We need 600 a year of the ring that bolts a sight glass to a CF100 vacuum port: 151.6 mm outside, air face at z = 0, bolting face at z = 19.8, sixteen M8 bolts (8.4 holes, 16 mm washers, 20 N m) on 130.3, and a 2 mm copper gasket, 120.45 x 101.8, in a 120.6 recess, bitten by 20 degree knife edges on 115.3, 0.65 below each bolting face. The window arrives on a 0.5 mm nickel-iron-cobalt neck, 101.56 h7 outside and 100.56 inside, from z = 14.4 to 17.8, to be joined gas-tight without trapped gas; its 105.7 waist (z 8.6 to 11.1) needs 0.5 mm free all round, its 111.6 glass (z 2 to 7.1) 1 mm. Air pushes it chamberwards with 900 N, bakes reach 400 C, and helium must reach the gasket's edge while bolted.

Bakes and vacuum call for bare metal that welds cleanly, so this is 304L, turned from a ring blank, then drilled and milled. The knife flank is ground last with the flange turning, so no mark crosses the seal.

The neck enters a 101.6 bore and butts on a ledge at z = 17.8, which takes the 900 N. A weld from the vacuum side leaves the crevice open to air. A groove 1.8 mm wide beside the lip keeps the weld's heat out of the heavy ring, and the lip's crest stays 0.5 mm clear of the closed gasket.

Behind the neck the bore opens to 107, giving the waist 0.65 mm, then to a 114.3 pocket, giving the glass 1.35 mm. The pocket can grow no further: the washers' inner edges lie on 114.3.

Two 1.5 mm slots, midway between holes, carry helium from the rim to the gasket.

The part in CadQuery (millimetres):

```python
"""Flange."""

from math import radians, tan
import cadquery as cq

flange_d = 151.6
flange_t = 19.8
rim_chamfer = 0.4
rim_groove_z = 12.7
rim_groove_r = 1
rim_groove_depth = 0.3
bolt_circle = 130.3
bolt_count = 16
bolt_hole_d = 8.4  # clears M8 and 5/16 inch bolts
hole_chamfer = 0.2
hole_start = 180 / bolt_count  # the leak slots lie midway between two holes
slot_count = 2
slot_w = 1.5
slot_depth = 1.5
recess_d = 120.6
knife_d = 115.3
knife_z = flange_t - 0.65
floor_z = flange_t - 1.2
flank_angle = 20
back_angle = 20  # from the axis
root_z = knife_z - (recess_d - knife_d) / 2 * tan(radians(flank_angle))
back_d = knife_d - 2 * (knife_z - floor_z) * tan(radians(back_angle))
root_r = 0.5  # at the foot of the recess wall
back_r = 0.4  # at the foot of the knife's inner side
bore_d = 101.6
lip_d = 102.8
lip_z = floor_z - 0.3  # keeps the bead clear of the gasket
bead_r = 0.45  # the lip's crest, which melts into the sleeve's end as one round bead
seat_z = lip_z - 0.5  # ledge under the crest: the sleeve butts on it, which sets the window's height
seat_r = 0.2
relief_d = 106.4
relief_z = floor_z - 1
bore_z = 14.5  # where the bore leaves the sleeve's neck
clear_d = 107  # room for the sleeve's waist to flex
pocket_d = 114.3
pocket_depth = 10
pocket_r = 0.5
edge_break = 0.3
neck_t = 0.5  # the neck is turned to its fit before the glass goes on
fit_d = bore_d - 0.04  # slips into the bore, close enough to weld without filler
neck_d = fit_d - 2 * neck_t


def corners(*points):
    """Selector for a sketch's vertices at these (radius, height) points."""
    selector = cq.selectors.NearestToPointSelector((*points[0], 0))
    for point in points[1:]:
        selector = selector + cq.selectors.NearestToPointSelector((*point, 0))
    return selector


# Ring with the window's pocket, the stepped bore and the sleeve's seat
ring = (
    cq.Sketch()
    .polygon([
        (pocket_d / 2, 0), (flange_d / 2, 0), (flange_d / 2, flange_t), (neck_d / 2, flange_t),
        (neck_d / 2, seat_z), (bore_d / 2, seat_z), (bore_d / 2, bore_z), (clear_d / 2, bore_z),
        (clear_d / 2, pocket_depth), (pocket_d / 2, pocket_depth), (pocket_d / 2, 0),
    ])
    .vertices(corners((flange_d / 2, 0), (flange_d / 2, flange_t)))
    .chamfer(rim_chamfer)
    .reset()
    .vertices(corners((pocket_d / 2, 0), (clear_d / 2, pocket_depth), (bore_d / 2, bore_z)))
    .chamfer(edge_break)
    .reset()
    .vertices(corners((pocket_d / 2, pocket_depth), (clear_d / 2, bore_z)))
    .fillet(pocket_r)
    .reset()
    .vertices(corners((bore_d / 2, seat_z)))
    .fillet(seat_r)
    .reset()
    .push([(flange_d / 2 - rim_groove_depth + rim_groove_r, rim_groove_z)])
    .circle(rim_groove_r, mode="s")
    .reset()
)
flange = cq.Workplane("XZ").placeSketch(ring).revolve(360, (0, 0, 0), (0, 1, 0))

# Gasket recess with the knife edge, weld relief and weld lip
seat = (
    cq.Sketch()
    .polygon([
        (0, flange_t), (0, seat_z), (neck_d / 2, seat_z), (neck_d / 2, lip_z), (lip_d / 2, lip_z),
        (lip_d / 2, relief_z), (relief_d / 2, relief_z), (relief_d / 2, floor_z), (back_d / 2, floor_z),
        (knife_d / 2, knife_z), (recess_d / 2, root_z), (recess_d / 2, flange_t), (0, flange_t),
    ])
    .vertices(corners((recess_d / 2, root_z)))
    .fillet(root_r)
    .reset()
    .vertices(corners((back_d / 2, floor_z)))
    .fillet(back_r)
    .reset()
    .vertices(corners((neck_d / 2, lip_z), (lip_d / 2, lip_z)))
    .fillet(bead_r)
    .reset()
)
flange = flange.cut(cq.Workplane("XZ").placeSketch(seat).revolve(360, (0, 0, 0), (0, 1, 0)))

top = cq.Workplane("XY", origin=(0, 0, flange_t))

# Bolt holes, chamfered on both faces
flange = (
    flange.copyWorkplane(top)
    .polarArray(bolt_circle / 2, hole_start, 360, bolt_count)
    .hole(bolt_hole_d)
    .edges("%CIRCLE")
    .filter(lambda e: abs(e.radius() - bolt_hole_d / 2) < 1e-4)
    .chamfer(hole_chamfer)
)

# Leak-check slots, from the recess wall out through the rim
flange = (
    flange.copyWorkplane(top)
    .polarArray((recess_d + flange_d) / 4, 0, 360, slot_count)
    .slot2D((flange_d - recess_d) / 2 + slot_w, slot_w)
    .cutBlind(-slot_depth)
)

result = flange
```
